We need the panel that closes a mobile robot's body above its scanner slot, along the front and one side. Datum: floor under the robot's middle, x rearward, y to the far side, z up. The body's outer faces are x = -405 and y = 280, joined by a 55 mm corner radius. The top plate's underside is at z = 298; below z = 205 the scanners need a free view. Neighbouring panels end at y = -112.6 on the front and x = 240.6 on the side.

Three steel brackets, 60 wide, hang from the top plate behind the panel and carry it, centred at y = -119, x = -200 and x = 247.

A control panel, 191 x 76, lies on the front at y = 115, z = 249. Its M4 screws are at y = 28 and 202, and its switches reach back through y = 46 to 176, z = 223 to 275. A switch pan, 61 x 59 inside, sits behind y = -28, z = 249. Trolleys will knock it. 100 a year.

The panel must follow a large corner, hold switches and survive knocks. I use 1.5 mm DC01 steel, laser-cut flat and rolled at the corner, which needs no special tool.

It spans z = 205 to 297.5, leaving 0.5 mm under the top plate, and ends 0.6 mm from each neighbour. The control panel's window is 142 x 56 mm with 8 mm corners. It clears the switches all round and stays hidden behind the control panel. The pan's window matches its inside, 61 x 59 mm. Between the two windows 38.5 mm of sheet remains, and at least 14.5 mm above and below them.

Sheet this thin holds only two turns of an M4 thread, so the two screw places are 5.4 mm holes for pressed-in nuts. The face over the brackets has no holes; they can be stitch-welded from behind. Outline and window edges are broken by 0.3 mm for hands and paint.

The part in FreeCAD (millimetres):

```python
"""Front band."""

import math
import FreeCAD as App
import Part
from FreeCAD import Vector

EDGE_BREAK = 0.3  # on the cut edges of the body's panels and plates
HALF_L = 405
HALF_W = 280
CORNER = 55
SKIN = 1.5
BAND_Z = (205, 297.5)
BAND_SEAM_X = 240
BAND_SEAM_Y = 112
PANEL_Y = 115
PANEL_Z = 249
PANEL_SCREW = 87
ISOLATOR_Y = -28
ISOLATOR_SIZE = (61, 59)


def cut_holes(sheet, places, d):
    """Holes that come with the blank: cut by the laser, printed, or in a bought part."""
    return sheet.cut([
        Part.makeCylinder(d / 2, SKIN + 2, Vector(-HALF_L - 1, y, z), Vector(1, 0, 0))
        for y, z in places
    ])


def break_edges(sheet):
    """Breaks the square edges of outline and cut-outs on both faces of a sheet. It is too large to tumble, so its flat blank is brushed; the brushed round is drawn as a chamfer"""
    edges = []
    for e in sheet.Edges:
        if len(e.Vertexes) < 2:  # round holes
            continue
        straight = isinstance(e.Curve, (Part.Line, Part.LineSegment))
        across = straight and e.Length < 1.1 * SKIN
        c = e.CenterOfMass
        at_seam = c.x > BAND_SEAM_X - 0.01 or c.y < -BAND_SEAM_Y + 0.01
        full_height = straight and e.BoundBox.ZLength > BAND_Z[1] - BAND_Z[0] - 0.01
        bend_line = full_height and not at_seam
        if not across and not bend_line:
            edges.append(e)
    return sheet.makeChamfer(EDGE_BREAK, edges)


INSIDE = CORNER - SKIN


def window(sheet, width, height, y, z, radius=1.0):
    tool = Part.makeBox(SKIN + 2, width, height,
                        Vector(-HALF_L - 1, y - width / 2, z - height / 2))
    tool = tool.makeFillet(radius, [e for e in tool.Edges if e.BoundBox.XLength > 1])
    return sheet.cut(tool)


def wrap(z):
    """Sheet that follows the body's outline, anticlockwise from above."""
    z0, z1 = z
    cx, cy = -HALF_L + CORNER, HALF_W - CORNER
    k = math.sqrt(0.5)

    # outer side, from the seam on the long side to the seam on the front
    a = Vector(BAND_SEAM_X, HALF_W, z0)
    b = Vector(cx, HALF_W, z0)
    bc = Vector(cx - CORNER * k, cy + CORNER * k, z0)
    c = Vector(-HALF_L, cy, z0)
    d = Vector(-HALF_L, -BAND_SEAM_Y, z0)

    # inner side, back again
    e = Vector(-HALF_L + SKIN, -BAND_SEAM_Y, z0)
    f = Vector(-HALF_L + SKIN, cy, z0)
    fg = Vector(cx - INSIDE * k, cy + INSIDE * k, z0)
    g = Vector(cx, HALF_W - SKIN, z0)
    h = Vector(BAND_SEAM_X, HALF_W - SKIN, z0)

    profile = Part.Wire([
        Part.LineSegment(a, b).toShape(),
        Part.Arc(b, bc, c).toShape(),
        Part.LineSegment(c, d).toShape(),
        Part.LineSegment(d, e).toShape(),
        Part.LineSegment(e, f).toShape(),
        Part.Arc(f, fg, g).toShape(),
        Part.LineSegment(g, h).toShape(),
        Part.LineSegment(h, a).toShape(),
    ])
    return Part.Face(profile).extrude(Vector(0, 0, z1 - z0))


PANEL_SCREWS = [(PANEL_Y + u, PANEL_Z) for u in (PANEL_SCREW, -PANEL_SCREW)]
CLINCH = {3: (4.2, 6.3, 1.5), 4: (5.4, 7.9, 2)}  # shank, body, height

part = wrap(BAND_Z)
part = window(part, 142, 56, PANEL_Y - 3, PANEL_Z, 8)
part = window(part, *ISOLATOR_SIZE, ISOLATOR_Y, PANEL_Z)
part = cut_holes(part, PANEL_SCREWS, CLINCH[4][0])
part = break_edges(part)

result = part
Part.show(result)
```
